- Large gear between a servo's pinion and the input of a hollow reducer in a pipe-turning head.
- Datum: reducer axis, at the face of the reducer's input that this gear is screwed to.
- Pinion: 28 teeth, module 2, 20°, axis 125 away, teeth from 25 on the motor side of the datum to 2 on the reducer side.
- Reducer input: pilot 55.96 across, 6 long, with six M6 threads on a 74 circle.
- Reducer's centre tube: 44 across, passes right through the gear and turns with the reducer's output.
- Round gear room of 102 radius; its walls lie 34 from the datum on the motor side and 10 on the other.
- Torque 7 N m steady, 18 peak, both ways, at up to 914 rpm in grease.
- Quantity: 40 a year.

The centre distance and the pinion leave 2 × 125 / 2 - 28 = 97 teeth. As 97 is prime, every tooth meets every pinion tooth and wear spreads evenly. The tip circle of 198 mm leaves 3 mm to the room's wall.

Load is light: 18 N m at 97 mm radius is 186 N. The 24 mm face width lies within the pinion's teeth at both ends and gives the M6 screws a solid web to clamp.

The blank is turned from quenched and tempered 42CrMo4 bar and hobbed, with no heat treatment afterwards to distort it. The 56 mm bore centres on the pilot and has a lead-in on that side. Teeth are cut 0.12 mm thin at the pitch circle, so the mesh keeps play in both directions.

The model, in build123d:

```python
"""Head wheel. z = 0 is its face toward the motor, and z points to the reducer; the brief's datum is at z = 24."""

import math
from collections import namedtuple
from build123d import *

X, Y, Z, O = Vector(1, 0, 0), Vector(0, 1, 0), Vector(0, 0, 1), Vector(0, 0, 0)
V, CUT, BOTH = Vector, Mode.SUBTRACT, (-1, 1)
CLEAR = {3: 3.4, 4: 4.5, 5: 5.5, 6: 6.6, 8: 9, 10: 11, 12: 13.5, 16: 18}  # ISO 273, medium; M16 is 0.5 wider
LEAD_IN = 0.5
HEAD_BACK = 10
HEAD_FRONT = 70
MODULE = 2
WHEEL_TEETH = 97
BACKLASH = 0.12
WHEEL_W = 24
HEAD_PLATE_T = 20
HEAD_REDUCER_PILOT = 120
FACE_PILOT = 94
Reducer = namedtuple("Reducer", "d flange pcd count screw pilot pilot_h body length out out_pcd out_count out_screw spigot centre")
CYCLOID_27 = Reducer(182, 18, 168, 12, 6, HEAD_REDUCER_PILOT, 10, 154, 63, 146, 110, 8, 8, FACE_PILOT, 90)
Hollow = namedtuple("Hollow", "reducer tube seal back teeth bore pcd")
HEAD_DRIVE = Hollow(CYCLOID_27, 44, 60, HEAD_FRONT + HEAD_PLATE_T - HEAD_BACK, WHEEL_TEETH, 56, 74)


def seat(at=O, way=Z):
    """A place at a point, with its z along a way."""
    return Plane(V(at), x_dir=Y if abs(way.X) > 0.5 else X, z_dir=way).location


def ring(count, pcd, at=O, way=Z, turn=0):
    """A bolt circle; unless it is turned, its holes straddle the x axis of its place."""
    return [(seat(at, way) * Rot(0, 0, turn + (k + 0.5) * 360 / count) * Pos(pcd / 2, 0, 0)).position for k in range(count)]


Hole = namedtuple("Hole", "kind at way d depth through pitch")
HOLE_TABLE = []  # the holes of the pieces built so far, as on a drawing's hole table


def sink(kind, points, way, d, depth, through, profile, pitch=0):
    """Cuts a hole of that profile at each point; way points out of the face."""
    section = Face(Wire.make_polygon([(r, 0, z) for r, z in profile]))
    tool = Solid.revolve(section, 360, Axis.Z)
    add([tool.moved(seat(p, way)) for p in points], mode=CUT)
    HOLE_TABLE.extend(Hole(kind, V(p), way, d, depth, through, pitch) for p in points)


def drilled(points, way, d, depth):
    sink("drill", points, way, d, depth, True, [(0, 0), (d / 2, 0), (d / 2, -depth), (0, -depth)])


def turned(profile, at=O, way=Z, mode=Mode.ADD):
    """Revolves (radius, height) corners about a way."""
    face = Plane(seat(at, way))
    with BuildSketch(Plane(face.origin, x_dir=face.x_dir, z_dir=-face.y_dir)) as section:
        Polygon(*profile, align=None)
    revolve(section.sketch, Axis(face.origin, way), mode=mode)


def gear_outline(teeth):
    """Involute teeth, 20 degrees, ISO 53; a tooth stands on x."""
    pitch, pressure = MODULE * teeth / 2, math.radians(20)
    base, root, tip = pitch * math.cos(pressure), pitch - 1.25 * MODULE, pitch + MODULE
    involute = lambda a: math.tan(a) - a
    half = lambda r: (math.pi * MODULE / 2 - BACKLASH) / (2 * pitch) + involute(pressure) - involute(math.acos(min(base / r, 1)))
    polar = lambda r, a: V(r * math.cos(a), r * math.sin(a))
    foot, edges = max(base, root), []
    for k in range(teeth):
        a, b = k * math.tau / teeth, (k + 1) * math.tau / teeth
        for s in BOTH:
            edges.append(Edge.make_three_point_arc(*(polar(r, a + s * half(r)) for r in (foot, (foot + tip) / 2, tip))))
            if root < foot:
                edges.append(Edge.make_line(polar(root, a + s * half(root)), polar(foot, a + s * half(foot))))
        edges += [Edge.make_line(polar(tip, a - half(tip)), polar(tip, a + half(tip))), Edge.make_line(polar(root, a + half(root)), polar(root, b - half(root)))]
    return Face(Wire(edges))


gearing = HEAD_DRIVE

with BuildPart() as p:
    r = gearing.bore / 2
    extrude(gear_outline(gearing.teeth), WHEEL_W, dir=Z)
    turned([(0, 0), (r, 0), (r, WHEEL_W - LEAD_IN), (r + LEAD_IN, WHEEL_W), (0, WHEEL_W)], mode=CUT)
    drilled(ring(6, gearing.pcd, Z * WHEEL_W), Z, CLEAR[6], WHEEL_W)

result = p.part
```
